Behind the side window of a glazed kiosk, this part closes the wall between the window and the rear corner; 200 a year cover left and right. Heights are from the window's mid-height, depths forward from the rear face of the frame's corner post. It lies on two frame rails, 40 mm high and centred at -543.5 and +542.5, and a pane with its outer face 1.7 mm inside the rails' outer sides slides behind it. M4 screws hold it, in two rivet nuts in each rail, at heights of ±549.5 and depths of 105 and 385. The window ends at a depth of 493; a trim strip covers heights of 521.5 to 535.5 above and below, and other panels hide what lies beyond. Between the trim strips it must also reach 18.5 mm behind the post, to carry a narrow corner strip, and hands touch its window edge.

The glass passes 1.7 mm behind, so nothing may stand inward: no folds, nuts or weld studs. That leaves a flat sheet. I use 2 mm DC01, laser-cut and powder-coated.

It is 1,123 high, so it laps nearly the full height of both rails. Four 5 mm holes sit at ±549.5, beyond the trim, where the neighbouring panels hide the screw heads and a rail still lies behind. The middle 1,043 is 511.5 wide and carries the corner strip on its rear edge. Above and below that, the sheet is 493 wide and ends flush with the post.

Outline and holes are symmetrical about mid-height. Turned upside down, the same piece fits the other side. The sheet is too large to tumble, so its cut edges are brushed to a 0.3 break, for the hands and for the powder.

CAD program (OpenSCAD, mm):

```openscad
// Cabin side, drawn for the left. x runs rearward, with the corner post's rear face at x = 605; y runs up from the window's mid-height, and z inward from the outer face.

$fn = 96;

HALF_D = 625;
SKIN = 1.5;
SHEET = 2;
EDGE_BREAK = 0.3;  // cut edges that a hand meets are brushed
TRIM = 14;
COUNTER_Z = 857;
CEILING_Z = 1900;
SILL_Z = COUNTER_Z - TRIM;
EAVES_Z = CEILING_Z + TRIM;
CABIN_MID = (COUNTER_Z + CEILING_Z) / 2;
CABIN_LAP = 40;  // posts and cabin sides run on behind the panels and the roof
WINDOW_REAR = 112;
WINDOW_H = CEILING_Z - COUNTER_Z;
TUBE = 40;
REAR_Y = 585;
BACK_Y = REAR_Y + TUBE / 2;
SCREW_HOLE = 5;
eps = 0.01;

half = WINDOW_H / 2;

// A rectangular sheet with its edges chamfered on both sides.
module block(x0, x1, y0, y1) {
    e = EDGE_BREAK;
    hull() {
        translate([x0, y0, e])
            cube([x1 - x0, y1 - y0, SHEET - 2 * e]);
        translate([x0 + e, y0 + e, 0])
            cube([x1 - x0 - 2 * e, y1 - y0 - 2 * e, SHEET]);
    }
}

// A through hole of diameter d, chamfered at both mouths.
module hole(d) {
    r = d / 2;
    mouth = r + EDGE_BREAK + eps;
    rotate_extrude()
        polygon([
            [0, -eps],
            [mouth, -eps],
            [r, EDGE_BREAK],
            [r, SHEET - EDGE_BREAK],
            [mouth, SHEET + eps],
            [0, SHEET + eps]
        ]);
}

difference() {
    union() {
        block(WINDOW_REAR, BACK_Y, -half - CABIN_LAP, half + CABIN_LAP);
        block(WINDOW_REAR, HALF_D - SKIN, -half, half);
    }
    for (x = [220, 500], z = [SILL_Z - TRIM, EAVES_Z + TRIM])
        translate([x, z - CABIN_MID, 0])
            hole(SCREW_HOLE);
}
```
